A sensor on a circuit board reads a glass code disc on the end of a motor shaft. This part holds the board over the disc and keeps dust off it. Datum: the motor's rear face and shaft axis, rearward positive, mm.

- Motor: recess 61 across, 2.5 deep, round the part's foot, inside a raised rim; its floor is level with the rear face, at 0. Three M2.5 threads on radius 25.8 at 45°, 165°, 285°; a 2.5 hole, 1.5 deep, at (0, 27).
- Disc: 44 across, from 10.2 to 11.2, fitted first. The part passes over it without touching.
- Board: 60 across, 1.6 thick, underside at 14.7. Fixing holes of 2.4, for 2.2 x 6.5 thread-forming screws, on radius 26.4 at 30°, 150°, 300°; locating holes of 1.6 on radius 27.8 at 70° and 240°; 5 mm openings over the M2.5 screws.
- Cover around it: 65 inside.
- The 1.9 sensor gap must hold at 80 °C.
- 30,000 a year.

The sensor's gap and place depend on this piece while warm, so it is moulded in PPS-GF40, which stays stiff and creeps little at 80 °C.

The base is 2 mm thick and 60.8 across, to drop into the motor's recess. Its 46 mm opening clears the disc by 1 mm all round. A 2.4 mm peg clocks it.

Three posts, 5.2 across, carry the board at 14.7, with 1.75 mm pilot holes for thread-forming screws. Two tapered 1.5 mm pins place it. A wall, 2 mm thick at its foot and 1.6 at its lip (1.3 at the gate's flat), runs all round and stops 0.3 short of the board, so the board bears only on the posts and the two pins' bosses while the wall shields the disc.

Wall, posts and base meet in radii of 1 to 1.2 mm, with a flat 4.8 mm seat left for each base screw. The posts are cored from below against sink.

CAD program (build123d, mm):

```python
"""Encoder frame. Z runs rearward along the shaft's axis; the motor's rear face, the brief's zero, lies at z = 97.3 (REAR_END)."""

import math
from build123d import *

SIDE = 80
HALF = SIDE / 2
REAR_END = 97.3
REAR_RIBS = [45 + 60 * k for k in range(6)]
FRAME_SCREW_R = 25.8
PLATE_HOLE = 2.7
KEY_AT = (0, 27)
KEY_D = 2.4
KEY_H = 1.2
BOARD_T = 1.6
DISC_Z = 107.5
DISC_D = 44
DISC_T = 1
BASE_T, BASE_OD, BASE_ID, BASE_WALL, BASE_WALL_H = 2, 60.8, DISC_D + 2, 1.6, 14.4  # the frame passes over the disc, and with the board shuts it in
BASE_DRAFT, BASE_FILLET, POST_BLEND = 1, 1, 1.2  # wall, posts and base run into each other with a radius of half the wall's thickness or more
BASE_SEAT_D = 4.8  # stays flat under each screw's washer
GATE_FLAT = 0.3  # on -X: it keeps the gate's mark clear of the side of the motor's recess
POST_R, POST_D, POST_PILOT, POST_ANGLES = 26.4, 5.2, 1.75, (30, 150, 300)
LOCATOR_R, LOCATOR_D, LOCATOR_BOSS, LOCATOR_ANGLES = 27.8, 1.5, 3, (70, 240)  # two pins place the board
SENSOR_SIZE, SENSOR_GAP = (5, 5, 1.6), 1.9  # it reads by reflection, needs no mask, and bears 0.4 of misplacement each way
ENCODER_BOARD_Z = DISC_Z + DISC_T + SENSOR_GAP + SENSOR_SIZE[2]
BELOW = (Align.CENTER, Align.CENTER, Align.MIN)


def tan(degrees):
    return math.tan(math.radians(degrees))


def turned(point, degrees):
    c, s = math.cos(math.radians(degrees)), math.sin(math.radians(degrees))
    return point[0] * c - point[1] * s, point[0] * s + point[1] * c


def level(z):
    return Plane.XY.offset(z)


def section(points):
    """A turned section from (diameter, z) corners."""
    with BuildSketch(Plane.XZ) as s:
        Polygon(*[(d / 2, z) for d, z in points], align=None)
    return s.sketch


def discs(points, d):
    with BuildSketch() as s:
        with Locations(*points):
            Circle(d / 2)
    return s.sketch


FRAME_SCREWS = [turned((FRAME_SCREW_R, 0), a) for a in REAR_RIBS[::2]]
POSTS = [turned((POST_R, 0), a) for a in POST_ANGLES]
LOCATORS = [turned((LOCATOR_R, 0), a) for a in LOCATOR_ANGLES]

base, top = REAR_END + BASE_T, REAR_END + BASE_WALL_H
lean = 2 * (top - base) * tan(BASE_DRAFT)
mouth = (BASE_OD - lean) / 2 - BASE_WALL
with BuildPart() as room:
    with Locations((0, 0, base)):
        Cone(mouth - lean / 2, mouth, top - base, align=BELOW)
    for radius, angles, d in ((POST_R, POST_ANGLES, POST_D), (LOCATOR_R, LOCATOR_ANGLES, LOCATOR_BOSS)):
        with Locations(*[Rot(0, 0, a) * Pos(radius, 0, base) for a in angles]):
            Cone((d + lean) / 2, d / 2, top - base, align=BELOW, mode=Mode.SUBTRACT)
    fillet(room.edges().filter_by(GeomType.BSPLINE), POST_BLEND)
    fillet(room.faces().sort_by(Axis.Z)[0].edges(), BASE_FILLET)
with BuildPart() as p:
    revolve(section([(BASE_ID, REAR_END), (BASE_OD, REAR_END), (BASE_OD - 0.05, base), (BASE_OD - lean, top), (BASE_ID, top)]), Axis.Z)
    add(room.part, mode=Mode.SUBTRACT)
    with BuildSketch(Plane.XZ):
        flat = GATE_FLAT - BASE_OD / 2
        Polygon((-HALF, REAR_END), (flat, REAR_END), (flat + lean / 2, top), (-HALF, top), align=None)
    extrude(amount=HALF, both=True, mode=Mode.SUBTRACT)
    with BuildSketch(level(top)):
        add(discs(POSTS, POST_D))
        add(discs(LOCATORS, LOCATOR_BOSS))
    extrude(amount=ENCODER_BOARD_Z - top)
    with Locations(*[(x, y, ENCODER_BOARD_Z - 6) for x, y in POSTS]):
        Cone(POST_PILOT / 2 - 0.06, POST_PILOT / 2, 6, align=BELOW, mode=Mode.SUBTRACT)
    with Locations(*[(x, y, REAR_END) for x, y in POSTS]):
        Cone(1.3, 1.1, ENCODER_BOARD_Z - REAR_END - 7.4, align=BELOW, mode=Mode.SUBTRACT)
    with Locations(*[(x, y, ENCODER_BOARD_Z) for x, y in LOCATORS]):
        Cone(LOCATOR_D / 2, LOCATOR_D / 2 - 0.15, BOARD_T, align=BELOW)
    with Locations(*[(x, y, base) for x, y in FRAME_SCREWS]):
        Cylinder(BASE_SEAT_D / 2, BASE_FILLET, align=BELOW, mode=Mode.SUBTRACT)
        Hole(PLATE_HOLE / 2, BASE_T)
    with Locations((*KEY_AT, REAR_END - KEY_H)):
        Cone(KEY_D / 2 - 0.1, KEY_D / 2, KEY_H, align=BELOW)

result = p.part
```
